Inside a truck's cabinet, the control units need a shelf on a vertical steel wall. Datum: the wall's face, the middle, and the shelf's top at 1,012 mm height.

The wall has M6 threads at y ±110 and ±240, height 1,036. Units, as distance from the wall and y of their centres:
- computer (107, 10): four M4, 120 x 186
- safety controller (97, 160) and converter (97, 225): two M4 each, 116 apart, square to the wall
- circuit board (102, -175): six M3 standoffs, 110 x 70 with a middle pair

They weigh 2.1 kg together. The cabinet's front cover, about 11 kg, hangs on two upright 6 mm pins at (218, ±130) and may rest there fully. That cover is 241 from the wall and curves back beyond y = ±198. A battery below reaches up to 987; its handles, at y ±270 to ±304, must be reached from above. We make 1,000 a year.

The cover's weight is the real load: 108 N at 218 mm from the wall, against 21 N of electronics. A single L of 3 mm S235 carries it. The shelf's own weight adds 28 N at half its depth. Across 524 mm of width, the bend sees about 37 MPa and the front drops by some 2 mm, so side flanges aren't needed.

The wall flange turns up, where the M6 threads are, and keeps the room over the battery free. The shelf reaches 232 mm from the wall and stays 9 short of the cover; its front corners are cut off to follow the curve. It ends at y = ±262, so both battery handles stay open from above.

Nobody can hold a nut under the shelf once it is in. All the fixings are therefore pressed in first: eight M4 clinch nuts, six standoffs and two studs for the cover. The shelf is laser-cut and bent, drilled for those fixings, and zinc plated.

The model, in CadQuery:

```python
"""Control shelf. The wall's face is at x = 118, the middle at y = 0 and the floor at z = 0."""

import cadquery as cq

CLEAR = {3: 3.4, 4: 4.5, 5: 5.5, 6: 6.6, 8: 9, 10: 11, 12: 13.5}
CLINCH = {4: (5.4, 7.9, 2), 5: (6.4, 8.7, 2), 6: (8.7, 11, 4)}  # shank, body and height of the self-clinching nuts
WALL_T = 8
BRACKET_T = 3
SIDES = (-1, 1)
BULK_X = 110
CAB_Z = 1297
INNER_X = BULK_X + WALL_T
FRONT_X = 359
TRAY_Z = 1012
TAB_X = 336
TAB_Y = 130
COMPUTER, SAFETY, CONVERTER, BOARD = (225, 10), (215, 160), (215, 225), (220, -175)
TRAY_Y, TRAY_SCREWS = 262, [(y, TRAY_Z + 24) for y in (-240, -110, 110, 240)]
BOARD_L = 120
BOARD_W = 80


def grid(dx, dy):
    return [(i * dx / 2, j * dy / 2) for i in SIDES for j in SIDES]


def pair(dx, dy):
    return [(s * dx / 2, s * dy / 2) for s in SIDES]


def about(at, points):
    return [(at[0] + x, at[1] + y) for x, y in points]


COMPUTER_HOLES = grid(120, 186)
SAFETY_HOLES = pair(116, 0)
CONVERTER_HOLES = pair(116, 0)
BOARD_HOLES = grid(BOARD_L - 10, BOARD_W - 10) + pair(0, BOARD_W - 10)

SHELF_SCREWS = about(COMPUTER, COMPUTER_HOLES) + about(SAFETY, SAFETY_HOLES) + about(CONVERTER, CONVERTER_HOLES)

x = FRONT_X - 9
bottom = TRAY_Z - BRACKET_T

outline = (
    cq.Workplane("XY")
    .polyline([
        (INNER_X, -TRAY_Y),
        (x - 35, -TRAY_Y),
        (x, 60 - TRAY_Y),
        (x, TRAY_Y - 60),
        (x - 35, TRAY_Y),
        (INNER_X, TRAY_Y),
    ])
    .close()
    .extrude(CAB_Z)
    .edges("|Z and (not <X)")
    .fillet(10)
)

shelf = (
    cq.Workplane("XZ")
    .polyline([
        (INNER_X, TRAY_Z + 36),
        (INNER_X, bottom),
        (x, bottom),
        (x, TRAY_Z),
        (INNER_X + BRACKET_T, TRAY_Z),
        (INNER_X + BRACKET_T, TRAY_Z + 36),
    ])
    .close()
    .extrude(TRAY_Y, both=True)
    .edges("|Y and <X and <Z")
    .fillet(2 * BRACKET_T)
    .edges(cq.selectors.NearestToPointSelector((INNER_X + BRACKET_T, 0, TRAY_Z)))
    .fillet(BRACKET_T)
    .intersect(outline)
)

shelf = (
    shelf.copyWorkplane(cq.Workplane("YZ", origin=(INNER_X, 0, 0)))
    .pushPoints(TRAY_SCREWS)
    .circle(CLEAR[6] / 2)
    .cutBlind(BRACKET_T)
)

fixings = {CLINCH[4][0]: SHELF_SCREWS, 4.2: about(BOARD, BOARD_HOLES), 6: [(TAB_X, s * TAB_Y) for s in SIDES]}
for d, points in fixings.items():
    shelf = (
        shelf.copyWorkplane(cq.Workplane("XY", origin=(0, 0, bottom)))
        .pushPoints(points)
        .circle(d / 2)
        .cutBlind(BRACKET_T)
    )

result = shelf
```
